- This part clamps the outer ring of a servo motor's front bearing, from inside the motor.
- Datum: the bearing's rear face, on the shaft's axis.
- The bearing is 47 mm outside with a 0.6 mm edge chamfer. Its inner ring, 28.6 mm across, turns and must stay free.
- The surrounding hub face is 61 mm across and lies 0.05 mm below the bearing, so the ring is squeezed.
- Two M5 threads, 9.5 mm deep, lie 33.5 mm either side of the axis, in bosses of 10.2 mm. Their button heads are 2.75 mm high.
- Live windings begin 7.2 mm behind the datum. Keep all metal 2 mm away from them.
- Load: 160 N rearward from the shaft, at up to 5,300 rpm.
- Quantity: 3,000 a year.

The windings set the thickness. Of the 7.2 mm, 2 mm must stay free and the screw heads take 2.75, which leaves 2.45 mm. I use 2 mm sheet.

The plate is flat, so it is laser cut from S235 without a press tool, then tumbled and zinc plated.

Its 41 mm hole clears the turning inner ring by 6.2 mm all round, and still covers the outer ring by 2.4 mm inside its chamfer. The 57 mm disc stays within the hub's face. Two ears, 15 mm wide, reach out to the screws, with 3 mm radii where they meet the disc. The holes are 5.5 mm, since the plate doesn't need to centre anything.

Each screw carries only 80 N of the shaft's load. The rest of its tension bends the ear down through the 0.05 mm gap and clamps it to its boss. Only the force of that small bend squeezes the ring.

The part in build123d (millimetres):

```python
"""Bearing retainer."""

from build123d import *

insert_web_d = 41
retainer_t = 2
retainer_d = 57
retainer_ear_d = 15
retainer_spots = [(33.5, 0), (-33.5, 0)]
retainer_hole_d = 5.5

with BuildPart() as plate:
    with BuildSketch() as plan:
        Circle(retainer_d / 2)
        SlotCenterToCenter(2 * retainer_spots[0][0], retainer_ear_d)
        fillet([v for v in plan.vertices() if abs(v.Y) > 1 and abs(v.X) < retainer_d / 2], 3)
        Circle(insert_web_d / 2, mode=Mode.SUBTRACT)
        with Locations(*retainer_spots):
            Circle(retainer_hole_d / 2, mode=Mode.SUBTRACT)
    extrude(amount=retainer_t)

result = plate.part
```
